The cross tube of a grapple jaw is too weak alone, and needs a stiffener along its back. The tube is 76 × 8 mm and spans 968 mm between the inner faces of two claws. Near its middle two lugs push it forward with 20.3 kN each, which would bend the bare tube to 340 MPa.

Measure from the tube's axis. The stiffener starts at the tube's surface and runs back and up at 25°. The claws offer a landing for its ends up to 170 mm behind the axis, along that slope. Square to the slope it goes 33 mm downward, and 55 mm from 150 mm back. The lugs are 12 mm thick, centred 43 mm to each side of mid-length. Their feet sit on the tube, reach 74 mm back, and continue under the stiffener as ribs, so they must pass through it.

1,000 a year; everything here is welded.

Distance from the tube does the work. An 8 mm S355 plate with a 95 mm flat and a lip bent down has about 1,270 mm² of section, centred 112 mm behind the tube's axis. Joined to the tube's 1,709 mm², it adds 1,709 × 1,270 / 2,979 × 112² = 9.1 million mm⁴ to the tube's own 1.0 million, in the plate's plane.

The lip keeps the rear edge from buckling. It has 26 mm of straight beyond the bend, and the whole section stays inside the claws' landing.

The inside radius is 20 mm, two and a half thicknesses, so that S355 bends cold without cracking. The bend runs across the rolling direction.

Two slots, 13.2 mm wide and 36.4 mm deep, open toward the tube. The stiffener slides over the lugs from behind after they are set on the tube.

The part in OpenSCAD (millimetres):

```openscad
/*
Stiffener. Slotted from its front edge for the lugs.

Drawn upside down: x runs back along the slope, and y down from it.
The tube's axis is at x = -133, y = 4, and z = 0 is mid-length.
*/

$fn = 96;

PLATE = 8;
THICK = 10;
CLAW_T = 12;  // thickness of the claws and lugs
// play of the slots behind the lugs' feet, and across the lugs' thickness
FIT = 0.4;
TUBE_FIT = 1.2;
TOWER_GAP = 78;
CLAW_Y = 490;
TUBE_D = 76;
TUBE_L = 2 * CLAW_Y - CLAW_T;
STIFFENER_W = 95;
STIFFENER_R = 20;
STIFFENER_LIP = 26;
LUG_FOOT = 74;
LUG_Y = TOWER_GAP / 2 + THICK - CLAW_T / 2;
SLOT_L = LUG_FOOT + FIT - TUBE_D / 2;

eps = 0.01;

// Points of an arc about c, from angle a to angle b.
function arc(c, r, a, b, n = $fn / 4) =
    [for (i = [0:n]) let (w = a + (b - a) * i / n) c + r * [cos(w), sin(w)]];

// Bent plate: a leg along -x from the origin, a bend upward, and a lip.
module angle_section(t, r, leg, lip) {
    c = [0, t + r];
    polygon(concat(
        [[-leg, 0]],
        arc(c, t + r, -90, 0),
        [[t + r, t + r + lip], [r, t + r + lip]],
        arc(c, r, 0, -90),
        [[-leg, t]]
    ));
}

module plate() {
    linear_extrude(TUBE_L, center = true)
        angle_section(PLATE, STIFFENER_R, STIFFENER_W, STIFFENER_LIP);
}

module slots() {
    for (z = [-LUG_Y, LUG_Y])
        translate([-STIFFENER_W, PLATE / 2, z])
            cube([2 * SLOT_L, PLATE + 2 * eps, CLAW_T + TUBE_FIT], center = true);
}

difference() {
    plate();
    slots();
}
```
